A motor on a swinging plate is pressed toward a rack by a coil spring, and something fixed must take the spring's reaction. The datum is the pinion's axis at the top of the fixed base plate, with x away from the rack and y along it. An M6 bolt carries the spring parallel to x, at y = 64 and 30 mm up, and its nut pushes outward with at most 95 N. The base has M5 threads at x = 51, y = 51 and 67. The swinging plate reaches x = 34 up to y = 32; beyond that, moving parts stay within x = 20. The spring goes in slack, with its lock nut run back to x = 26.6, and the nut that bears on the fixed part takes 5.2 mm more. Walls stand at x = 61 and y = 74.5. The screws must be reachable from above with the bolt in place. Three per machine make 900 a year.

This is a small bracket under a steady push, so I cut it from 3 mm S235, bend it once and zinc-plate it. The upright stands at x = 32, which leaves room for both nuts, and begins at y = 44, clear of the moving parts. It is 30 mm wide and 40 mm high, with a 6.6 mm hole for the bolt.

The push bends the upright just above the foot: 95 x 27 / (30 x 3² / 6) = 57 MPa, well within the steel.

The foot points away from the rack, the way the spring pushes, and runs to x = 59. It resists tipping over its outer edge, and the two screws pull only about 95 x 30 / 8 = 360 N between them. They sit 16 mm outside the upright, which leaves room for a key past the bolt's head. The edge at y = 74 clears the wall by 0.5 mm.

The model, in FreeCAD:

```python
"""Spring post."""

import math
import FreeCAD as App
import Part
from FreeCAD import Vector

ANGLE = 3                           # small bent brackets: thickness and inside radius
SPRING_Y, SPRING_Z = 64, 30
POST_X, POST_FOOT, POST_Y, POST_H = 32, 27, (44, 74), 40
POST_HOLES = [(51, 51), (51, 67)]
CLEAR = {3: 3.4, 4: 4.5, 5: 5.5, 6: 6.6, 8: 9, 10: 11}
X = Vector(1, 0, 0)
Z = Vector(0, 0, 1)


def bore(shape, points, along, d, depth):
    return shape.cut([Part.makeCylinder(d / 2, depth, Vector(*p), along) for p in points])


def folded(x, foot, height, t, r, start, end):
    """Bent sheet, t thick, with inside radius r: a foot along x and a post along z."""
    def point(px, pz):
        return Vector(px, start, pz)

    bend = t + r
    cx, cz = x + bend, bend         # centre of the bend
    c = math.sqrt(0.5)
    a, b = point(x + foot, 0), point(cx, 0)
    outer = point(cx - bend * c, cz - bend * c)
    d, e = point(x, cz), point(x, height)
    f, g = point(x + t, height), point(x + t, cz)
    inner = point(cx - r * c, cz - r * c)
    h, i = point(cx, t), point(x + foot, t)
    wire = Part.Wire([
        Part.LineSegment(a, b).toShape(),
        Part.Arc(b, outer, d).toShape(),
        Part.LineSegment(d, e).toShape(),
        Part.LineSegment(e, f).toShape(),
        Part.LineSegment(f, g).toShape(),
        Part.Arc(g, inner, h).toShape(),
        Part.LineSegment(h, i).toShape(),
        Part.LineSegment(i, a).toShape(),
    ])
    return Part.Face(wire).extrude(Vector(0, end - start, 0))


def on_z(z, points):
    return [(x, y, z) for x, y in points]


part = folded(POST_X, POST_FOOT, POST_H, ANGLE, ANGLE, *POST_Y)
part = bore(part, on_z(0, POST_HOLES), Z, CLEAR[5], ANGLE)
part = bore(part, [(POST_X, SPRING_Y, SPRING_Z)], X, CLEAR[6], ANGLE)

result = part
Part.show(result)
```
